Each wheel of a pool-floor robot turns between the two cheeks of a fork. This part is the wheel's axle. Positions run along the axle from the middle of the wheel's hub.

- Wheel: hub 20 mm long, bore 7.3 mm, turning at about 110 rpm in water. It rolls on a thin disc 6.9 mm from the middle, toward the cheek with the smaller hole.
- Fork: cheeks from 10.6 to 14.2 mm on either side, each with a flat round seat 13 mm across on its outside.
- Holes: 7.2 mm in one cheek, 6.16 mm in the other.
- The pocket's wall is at least 30 mm away on either side.
- Load: 45 N, when the robot is set down full of water on two wheels.
- Goes in from one side by hand, with no loose fastener.
- Chlorinated water, no grease.
- 120,000 a year.

A pin that holds itself needs a head at one end and a catch at the other, so I mould it in polypropylene, which bends without cracking and stands pool water.

The shank is 7 mm, for 0.3 mm of play in the wheel. It steps down to a 6 mm neck in the smaller hole. Beyond the neck, barbs 7 mm across overlap that hole by 0.42 mm a side. A 1.3 mm split lets them close, and flats keep the closed barbs inside the round hole. The catch sits 0.3 mm beyond the cheek, so the pin snaps home freely.

The cheeks' middles are 12.4 mm out, so a wheel that rolls 6.9 mm toward the catch puts 35 N on the catch's cheek and 10 N on the head's. Bending is worst where the split begins, 6.8 mm from the middle of the catch's cheek: if the split lies level, that cheek presses on the upper half alone, which would take 238 N mm, or about 48 MPa. Polypropylene yields at about 33 MPa, so the pin could bend for good when the robot is set down full.

I therefore ask the wheel's designer to have it turned over in its fork, so that it rolls 6.9 mm toward the head instead. It fits either way round, so the assembly drawing must show its disc on the head's side. The catch's cheek then carries 10 N and the head's 35 N. The split neck has about 20 mm², so it sees about 0.5 MPa in shear, or twice that if one half carries it alone. In bending the upper half takes 68 N mm, or 14 MPa, under half of yield. The cored shank takes 193 N mm, or 9 MPa.

The mould parts along the pin's length. Two slots core the thick shank from both sides and leave a 1.8 mm web. The 10 mm head lies within its 13 mm seat.

CAD program (build123d, mm):

```python
"""Axle. A headed pin along X whose split, pointed end snaps through the fork."""

from build123d import *

AXLE_D = 7
AXLE_NECK_D = 6
CHEEK_X0 = 10.6
SPOT_X = 14.2
CUT = Mode.SUBTRACT


def outline(points, plane=Plane.XZ):
    with BuildSketch(plane) as sketch:
        Polygon(*points, align=None)
    return sketch.sketch


def frustum(low, high, mode=Mode.ADD):
    """A drafted block between two rectangles (x0, x1, y0, y1, z)."""
    (x0, x1, y0, y1, z0), (u0, u1, v0, v1, z1) = sorted((low, high), key=lambda end: end[-1])
    with Locations(Pos(x0, y1, z0) * Rot(90, 0, 0)):
        Wedge(x1 - x0, z1 - z0, y1 - y0, u0 - x0, y1 - v1, u1 - x0, y1 - v0, align=None, mode=mode)


r, neck, catch = AXLE_D / 2, AXLE_NECK_D / 2, SPOT_X + 0.3
with BuildPart() as part:
    revolve(outline([(-SPOT_X - 2.6, 0), (-SPOT_X - 2.6, 4.2), (-SPOT_X - 2, 5), (-SPOT_X, 5), (-SPOT_X, r), (CHEEK_X0 - 0.4, r), (CHEEK_X0 - 0.2, neck),
                     (catch, neck), (catch, r), (catch + 1.5, r), (catch + 6, 1.5), (catch + 6, 0)], Plane.XY), Axis.X)
    for side in (-1, 1):
        frustum((CHEEK_X0 - 5, catch + 7, -0.65, 0.65, 0), (CHEEK_X0 - 5.1, catch + 7, -0.75, 0.75, side * 4), CUT)
        # Flats let the barbs pass the hole when the split closes
        frustum((catch, catch + 7, -4, 4, side * 2.4), (catch - 0.05, catch + 7, -4, 4, side * 4), CUT)
        # Cored from both sides to an even wall
        frustum((1 - SPOT_X, CHEEK_X0 - 7, -0.7, 0.7, side * 0.9), (0.9 - SPOT_X, CHEEK_X0 - 6.9, -0.8, 0.8, side * 4), CUT)

result = part.part
```
